Light upper body of a 100 g camera quadcopter. Datum: centre at foot-sole level, nose −y, z up, mm.
- Four motors, 8.5 x 20, radius 59 on the diagonals, tops z 36.6; 0.38 N and 2.2 mN m each; 68 propellers above.
- Battery: a cap on a tub; the tub's foot radius 24 at z 17, with flats at x ±22.4; cap 56.9 across, 1.2 thick, outer face on a sphere of radius 84 peaking at z 33; snap edges at x +23.4 and −23.1, held 2.3 above its foot; key hole at (0, −21.2). Contacts lift it with 8 N.
- Flight board: top z 13.6, screws at (±14.2, ±14.2). On it stand five contacts, 2.4 wide and 3.4 apart, crests at x 17.6, and the barometer's foam, 6 square and 3 high, at (−16.5, 0).
- Belly posts: tops z 6.5 under the motors, z 18.5 at (±33, 0) and (0, 33); 1.4 x 4 screws.
- Guard collars: 11 bore, z 20.8 to 28, tooth 2.4 wide, top z 24.35.
- Camera: 6.5 square, front y −35, axis z 18.6. Lamps under the motors face outward at z 9.7. Leads: two of 0.8 from each motor, two of 0.5 from each lamp. Film antenna, 16 x 5: rear face y 36.4, middle z 18.3.
- 50,000 a year.

ABS is light, tough and easy to glue, and one moulding keeps motors, battery and board in line. The skin is a 1.2 mm dome on the cap's own sphere, so the two run flush.

Each propeller would blow on a closed body, so a kidney-shaped window opens under it and the pod hangs on two slim arms. A pod is 11 mm outside and 8.8 mm inside. Six crush ribs close it to 8.4 mm, a 0.1 mm squeeze on the can, which stands on a ledge at z 16.6. The ribs slacken round a hot motor, so a ring of heat-proof elastic adhesive between them holds the can against its thrust and torque.

The battery well hangs from a ledge under the cap. Its catches, at radius 22.7, have openings beneath for the core. Bosses under its floor carry the flight board, so the contacts' 8 N stays in a short loop.

Four slides make the outward openings in the pods: a light slot and a 3 x 1.8 mm eye for the guard's tooth. Posts for the leads and a camera cradle stand inside, so nothing wired needs fixing to the belly.

CAD program (build123d, mm):

```python
"""Upper shell."""

from functools import cache
from math import acos, atan2, cos, degrees, radians, sin, sqrt, tan
from build123d import *

UP = (Align.CENTER, Align.CENTER, Align.MIN)
SIDES = (-1, 1)
DIAGONALS = (45, 135, 225, 315)
DRAFT = 0.6
RIB_DRAFT = 1
WHEELBASE = 118
ARM = WHEELBASE / 2
BODY_W = 102
BODY_H = 33
DOME_R = 84
SKIN = 1.2
WALL = 1.1
NOSE = 40
LOBE_R = 16
LOBE_XY = BODY_W / 2 - LOBE_R
WAIST_R = (LOBE_XY**2 + (NOSE - LOBE_XY) ** 2 - LOBE_R**2) / (2 * (LOBE_R - NOSE + LOBE_XY))
SKIRT_Z = 1
WINDOW_IN = 27.3
WINDOW_R = 18.7
WINDOW_ARC = 36
SHOULDER_R = 8
HORN_R = 2.2
HORN_ANGLE = 48
POD_WAIST_R = 7.8
POD_H = 28
POD_D = 11
POD_LOWER_D = 11.5
POD_BLEND = 1.2
POD_BORE = 8.8
POD_WEB_Z = (11, 14)
COLLAR_Z = 20.8
SLOT_Z = 9.7
SLOT_SIZE = (6.2, 1.8)
SLOT_IN = 4.5
POD_EYE = (3, 22.7, 24.5)  # width, lower and upper edge; it takes the tooth of a guard's collar
LENS_Z = 18.6
SMALL_SCREW = (1.4, 4)
SMALL_PILOT = 1.15
BOSS_D = 3.3
POD_POST_Z = 6.5
HULL_POST_Z = 18.5
HULL_POSTS = [(-33, 0), (33, 0), (0, 33)]
WIRE_CLIP = (37.8, 13.2, 50, 20)  # x, y, heading and height of the leads in a side arm
WIRE_POST = (46.7, 30.6, 8.4)  # x, y and tip
WIRE_POST_D = 1.5
MOTOR_LEAD = 0.8
CAP_D = 57
CAP_GAP = 0.15
WELL_Z = 17
WELL_T = 1.2
WELL_UNDER = WELL_Z - WELL_T
WELL_DRAFT = 1.2  # with the tub's, it gives the battery room to tilt out
SEAT_R = 24.65
TUB_T = 1.1
TUB_FLOOR = WELL_Z + TUB_T
LUG_TIP = 22.7
LUG_W = 8
LUG_Z = 2.3
KEY_AT = (0, -21.2)
KEY_D = 2
SCAR = (5, 0.3)  # the first, less 1, is the diameter of the hole in the well's floor that clears the scar of the tub's gate
PAD_X = 17.6
PAD_PITCH = 3.4
PAD_YS = (-PAD_PITCH, 0, PAD_PITCH)  # minus, thermistor, plus
FLIGHT_YS = (-2 * PAD_PITCH, *PAD_YS, 2 * PAD_PITCH)  # in the aircraft two contacts share each pole
PAD_WINDOW = (14.2, 20.2, 17.2)  # from, to, width
MOTOR_D = 8.5
MOTOR_L = 20
MOTOR_TOP = 36.6
MOTOR_GRIP = 0.1
BOARD_Z = 12.6
BOARD_T = 1
BOARD_TOP = BOARD_Z + BOARD_T
BOARD_HOLES = [(x * 14.2, y * 14.2) for x in SIDES for y in SIDES]
BAROMETER_AT = (-16.5, 0)
FOAM = (6, 3)
CAMERA = (6.5, 3)  # side and depth of its body
CAMERA_Y = -35
ANTENNA = (16, 5, 0.2)
ANTENNA_Y = 36.4
ANTENNA_Z = 18.3
CONTACT_T = 0.3
CONTACT_W = 2.4
CONTACT_R = 0.6
FLIGHT_CONTACT = (2, 25, TUB_FLOOR - BOARD_TOP)


def slope(angle):
    return tan(radians(angle))


def polar(centre, radius, angle):
    return Vector(centre) + Vector(cos(radians(angle)), sin(radians(angle))) * radius


def dome_z(radius, depth=0.0):
    """Height of the dome, or of a sphere that lies depth under it."""
    return BODY_H - DOME_R + sqrt((DOME_R - depth) ** 2 - radius**2)


@cache
def dome(depth=0.0):
    """All that lies under the dome, less depth."""
    reach = 68
    with BuildPart() as ball:
        with BuildSketch(Plane.XZ):
            with BuildLine():
                RadiusArc((0, dome_z(0, depth)), (reach, dome_z(reach, depth)), DOME_R - depth)
                Polyline((reach, dome_z(reach, depth)), (reach, -10), (0, -10), (0, dome_z(0, depth)))
            make_face()
        revolve(axis=Axis.Z)
    return ball.part


def body_plan(inset=0.0):
    """Four lobes with a hollow waist between each two."""
    lobe = Vector(LOBE_XY, LOBE_XY)
    meet = lobe + (Vector(0, NOSE + WAIST_R) - lobe).normalized() * (LOBE_R - inset)
    waist = [Vector(-meet.X, meet.Y), Vector(0, NOSE - inset), meet]
    corner = [meet, polar(lobe, LOBE_R - inset, 45), Vector(meet.Y, meet.X)]
    with BuildSketch() as plan:
        with BuildLine():
            for turn in range(0, 360, 90):
                for arc in (waist, corner):
                    ThreePointArc(*[point.rotate(Axis.Z, turn) for point in arc])
        make_face()
    return plan.sketch


def window_plan(grow=0.0):
    """The four kidney windows."""
    inner, pod = Vector(WINDOW_IN + WINDOW_R, 0), Vector(ARM, 0)
    shoulder = polar(inner, WINDOW_R - SHOULDER_R, 180 - WINDOW_ARC)
    horn = polar(pod, POD_WAIST_R + HORN_R, 180 - HORN_ANGLE)
    run = horn - shoulder
    flank = degrees(atan2(run.Y, run.X) + acos((SHOULDER_R - HORN_R) / run.length))
    with BuildSketch() as one:
        with BuildLine():
            CenterArc(shoulder, SHOULDER_R + grow, flank, 180 - WINDOW_ARC - flank)
            Line(polar(shoulder, SHOULDER_R + grow, flank), polar(horn, HORN_R + grow, flank))
            CenterArc(horn, HORN_R + grow, -HORN_ANGLE, flank + HORN_ANGLE)
            mirror(about=Plane.XZ)
            CenterArc(inner, WINDOW_R + grow, 180 - WINDOW_ARC, 2 * WINDOW_ARC)
            CenterArc(pod, POD_WAIST_R - grow, 180 - HORN_ANGLE, 2 * HORN_ANGLE)
        make_face()
    return Sketch([one.face().rotate(Axis.Z, turn) for turn in DIAGONALS])


def facing(start, end, x=0.0, y=0.0):
    """The level plane at start that looks toward end."""
    return Plane((x, y, start), x_dir=(1, 0, 0), z_dir=(0, 0, end - start))


def stud(diameter, start, end, draft=RIB_DRAFT):
    """A round boss, pin or hole along Z that narrows from start to end."""
    with BuildPart() as cone:
        with BuildSketch(Plane.XZ):
            Polygon((0, start), (diameter / 2, start), (diameter / 2 - abs(end - start) * slope(draft), end), (0, end), align=None)
        revolve(axis=Axis.Z)
    return cone.part


def rib(x0, x1, y0, y1, start, end, draft=RIB_DRAFT):
    """A rib, block or slot along Z that narrows from start to end."""
    with BuildPart() as block:
        with BuildSketch(facing(start, end, (x0 + x1) / 2, (y0 + y1) / 2)):
            Rectangle(abs(x1 - x0), abs(y1 - y0))
        extrude(amount=abs(end - start), taper=draft)
    return block.part


def seat_lug(floor, high):
    """The catch on the +X side of a battery seat."""
    low = floor + LUG_Z
    with BuildPart() as lug:
        with BuildSketch(Plane.XZ):
            Polygon((LUG_TIP, low), (SEAT_R + 0.3, low), (SEAT_R + 0.3, high), (LUG_TIP + 0.6, high), (LUG_TIP + 0.02, low + 0.4), align=None)
        extrude(amount=LUG_W / 2, both=True)
    return lug.part


def lug_opening(floor, inner=LUG_TIP - 0.4, width=LUG_W + 1):
    """The opening under a catch, which the mould's core passes through."""
    return rib(inner, SEAT_R + 2, -width / 2, width / 2, floor - 1.5, floor + LUG_Z, 3)


def contact_keeper(heel, roof, board, row):
    """A rib that holds down the heels of a row of contacts, which run along +X from heel."""
    half = row[-1] + CONTACT_W / 2
    return rib(heel + 0.1, heel + 1.5, -half, half, roof, board + CONTACT_T)


def light_slot(inner, outer, shrink=0.0):
    """The oblong of a pod's light, along X from the pod's axis."""
    with BuildPart() as slot:
        with BuildSketch(Plane.YZ.offset(inner)):
            with Locations((0, SLOT_Z)):
                SlotOverall(SLOT_SIZE[0] - 2 * shrink, SLOT_SIZE[1] - 2 * shrink, rotation=90)
        extrude(amount=outer - inner)
    return slot.part


def pod_eye(outer):
    """The opening for a collar's tooth, along X from the pod's axis."""
    width, low, high = POD_EYE
    return Solid.make_box(outer - POD_BORE / 2 + 0.6, width, high - low, Plane((POD_BORE / 2 - 0.6, -width / 2, low)))


def pod():
    """One motor pod about its own axis, +X pointing away from the body."""
    seat_z = MOTOR_TOP - MOTOR_L
    with BuildPart() as tube:
        add(stud(POD_LOWER_D + 2 * COLLAR_Z * slope(RIB_DRAFT), 0, COLLAR_Z))
        add(stud(POD_D + 2 * (POD_H - COLLAR_Z) * slope(RIB_DRAFT), COLLAR_Z, POD_H))
        add(stud(POD_BORE, POD_H, seat_z, DRAFT), mode=Mode.SUBTRACT)
        add(stud(MOTOR_D - 0.8, seat_z, POD_WEB_Z[1]), mode=Mode.SUBTRACT)
        add(pod_hollow(), mode=Mode.SUBTRACT)
        # the can stands on a ledge, gripped by six crush ribs
        with BuildSketch(Plane.XZ) as gripper:
            grip, root = (MOTOR_D - MOTOR_GRIP) / 2, POD_BORE / 2 + 0.1
            Polygon((grip, seat_z), (root, seat_z), (root, POD_H - 0.1), (grip + 0.2, POD_H - 0.1), (grip, POD_H - 1.5), align=None)
        one = extrude(gripper.sketch, amount=1, both=True, mode=Mode.PRIVATE) & rib(0, POD_D, -0.2, 0.2, seat_z, POD_H, DRAFT)
        with PolarLocations(0, 6, 30):
            add(one)
        add([light_slot(SLOT_IN - 0.5, POD_D), pod_eye(POD_D)], mode=Mode.SUBTRACT)
    return tube.part


def pod_hollow():
    """The room under a motor, less the web and the boss for the pod's screw."""
    with BuildPart() as room:
        add(stud(POD_BORE + 0.65, 0, POD_WEB_Z[1], RIB_DRAFT + 0.5))
        add(rib(-0.65, 0.65, -POD_D / 2, POD_D / 2, POD_WEB_Z[1], POD_WEB_Z[0]), mode=Mode.SUBTRACT)
        add(stud(BOSS_D + 0.2, POD_WEB_Z[1], POD_POST_Z), mode=Mode.SUBTRACT)
    return room.part


def wire_clips():
    """In each arm the leads run taut round a post and between two more: the motor's in the side arms, the lamp's, twisted, in the others."""
    x, y, heading, z = WIRE_CLIP
    post_x, post_y, tip = WIRE_POST
    with BuildPart() as clips:
        with Locations(Location((x, y), heading), Location((y, x), 90 - heading)):
            with GridLocations(0, WIRE_POST_D + MOTOR_LEAD - 0.15, 1, 2):
                add(stud(WIRE_POST_D, z + 3, z - 1.1, DRAFT))
        with Locations((post_x, post_y), (post_y, post_x)):
            add(stud(WIRE_POST_D, tip + 4, tip, DRAFT))
        mirror(about=Plane.YZ)
        mirror(about=Plane.XZ)
    return clips.part


def camera_cradle():
    """Two cheeks, a roof and a back stop; the flat cable leaves under the stop, with nothing beside it."""
    half, back, root = CAMERA[0] / 2, CAMERA_Y + CAMERA[1], dome_z(-CAMERA_Y - 5)
    with BuildPart() as cradle:
        for side in SIDES:
            add(rib(side * half, side * (half + 1.1), CAMERA_Y - 0.5, back, root, LENS_Z - 1, DRAFT))
        add(rib(-0.5, 0.5, CAMERA_Y, back + 0.5, root, LENS_Z + half, DRAFT))
        add(rib(-1.8, 1.8, back - 0.04, back + 1.05, root, LENS_Z + 1, DRAFT))
    return cradle.part


@cache
def make_upper_shell():
    with BuildPart() as bosses:
        with Locations(*HULL_POSTS):
            add(stud(BOSS_D + 0.3, BODY_H, HULL_POST_Z, DRAFT))
        add([wire_clips(), camera_cradle()])
        add(rib(-ANTENNA[0] / 2, ANTENNA[0] / 2, ANTENNA_Y - 0.06, ANTENNA_Y + 1.05, dome_z(ANTENNA_Y), ANTENNA_Z - ANTENNA[1] / 2, DRAFT))
        add(dome(SKIN / 2), mode=Mode.INTERSECT)
    with BuildPart() as shell:
        # the domed skin, with the recess for the battery's cap
        extrude(body_plan(), amount=BODY_H + 1, dir=(0, 0, 1))
        extrude(window_plan(), amount=BODY_H + 1, dir=(0, 0, 1), mode=Mode.SUBTRACT)
        add(dome(), mode=Mode.INTERSECT)
        add(dome(SKIN), mode=Mode.SUBTRACT)
        Cylinder(CAP_D / 2 + CAP_GAP / 2, BODY_H + 1, align=UP, mode=Mode.SUBTRACT)
        with PolarLocations(ARM, 4, 45):
            Cylinder(POD_D / 2 - 0.2, BODY_H, align=UP, mode=Mode.SUBTRACT)
        for turn in DIAGONALS:
            add(trimmed_pod().rotate(Axis.Z, turn))
        top = shell.faces().filter_by(GeomType.SPHERE).sort_by(Axis.Z)[-1]
        fillet([wire.edge() for wire in top.inner_wires() if wire.bounding_box().size.X < 1.2 * POD_LOWER_D], POD_BLEND)
        Box(2 * BODY_W, 2 * BODY_W, 2 * SKIRT_Z, mode=Mode.SUBTRACT)
        # the battery well hangs on a ledge under the cap
        add(battery_well())
        # screw bosses, clips, the camera's cradle and the antenna's wall: all that has a lead is fixed to this shell
        add(bosses.part)
        with Locations(*HULL_POSTS):
            add(stud(SMALL_PILOT, HULL_POST_Z, HULL_POST_Z + SMALL_SCREW[1], DRAFT), mode=Mode.SUBTRACT)
        with PolarLocations(ARM, 4, 45):
            add(stud(SMALL_PILOT, POD_POST_Z, POD_POST_Z + SMALL_SCREW[1], DRAFT), mode=Mode.SUBTRACT)
    return shell.part


@cache
def trimmed_pod():
    """A pod in its place on +X: its tube ends on the skin, its boss reaches further down."""
    with BuildPart() as under:
        add(dome(SKIN))
        with Locations((ARM, 0)):
            add(stud(BOSS_D + 1, POD_WEB_Z[1], POD_POST_Z - 1, 0), mode=Mode.SUBTRACT)
    with BuildPart() as one:
        with Locations((ARM, 0)):
            add(pod())
        add(under.part, mode=Mode.SUBTRACT)
    return one.part


def battery_well():
    """The well for the battery, hung on the ledge that its cap lies on."""
    flare = (dome_z(SEAT_R, SKIN) - WELL_Z) * slope(WELL_DRAFT)
    inner, outer, seam, reach = SEAT_R + flare, SEAT_R + flare + WELL_T, CAP_D / 2 + 0.3, CAP_D / 2 + 1.2
    on = lambda radius, depth: (radius, dome_z(radius, depth))
    with BuildPart() as well:
        with BuildSketch(Plane.XZ):
            Polygon(on(outer - 0.3, SKIN + 0.03), on(seam, SKIN + 0.03), on(seam, SKIN / 2), on(reach, SKIN / 2), on(reach - 0.05, 2 * SKIN), on(outer - 0.3, 2 * SKIN), align=None)
        revolve(axis=Axis.Z)
        extrude(window_plan(WALL + 0.08), amount=BODY_H, dir=(0, 0, 1), mode=Mode.SUBTRACT)
        with BuildSketch(Plane.XZ):
            Polygon((0, WELL_Z), (SEAT_R, WELL_Z), on(inner, SKIN + 0.3), on(inner + 0.25, SKIN + 0.05), on(outer, SKIN + 0.05), (SEAT_R + WELL_T, WELL_UNDER), (0, WELL_UNDER), align=None)
        revolve(axis=Axis.Z)
        with PolarLocations(0, 2):
            add(lug_opening(WELL_Z), mode=Mode.SUBTRACT)
            add(seat_lug(WELL_Z, WELL_Z + LUG_Z + 1.5))
        add(rib(PAD_WINDOW[0] - 2.5, PAD_WINDOW[1], -PAD_WINDOW[2] / 2, PAD_WINDOW[2] / 2, WELL_Z - 2, WELL_Z + 1, 0), mode=Mode.SUBTRACT)
        with Locations(KEY_AT):
            add(stud(KEY_D, WELL_Z, WELL_Z + 1.2, 5))
        add(stud(SCAR[0] - 1, WELL_Z, WELL_UNDER), mode=Mode.SUBTRACT)  # clears the scar of the tub's gate
        add(contact_keeper(contact_start(*FLIGHT_CONTACT), WELL_UNDER, BOARD_TOP, FLIGHT_YS))
        with Locations(BAROMETER_AT):  # this pad squeezes the barometer's foam by 30 %
            add(stud(1.3 * FOAM[0], WELL_UNDER, BOARD_TOP + 0.7 * FOAM[1], 30))
        with Locations(*BOARD_HOLES):  # the flight board hangs under the well
            add(stud(BOSS_D + 0.1, WELL_UNDER, BOARD_TOP))
            Cylinder(SMALL_PILOT / 2, WELL_Z + 1, align=UP, mode=Mode.SUBTRACT)
    return well.part


def contact_ramp(angle, height):
    """Length of a contact's straight ramp, and how far its crest lies beyond the foot."""
    turn, middle = radians(angle), CONTACT_R + CONTACT_T / 2
    ramp = (height - CONTACT_T - 2 * middle * (1 - cos(turn))) / sin(turn)
    return ramp, ramp * cos(turn) + 2 * middle * sin(turn)


def contact_start(foot, angle, height):
    """Where a contact's foot begins, from the battery's centre, if it comes from the centre."""
    return PAD_X - foot - contact_ramp(angle, height)[1]


result = make_upper_shell()
```
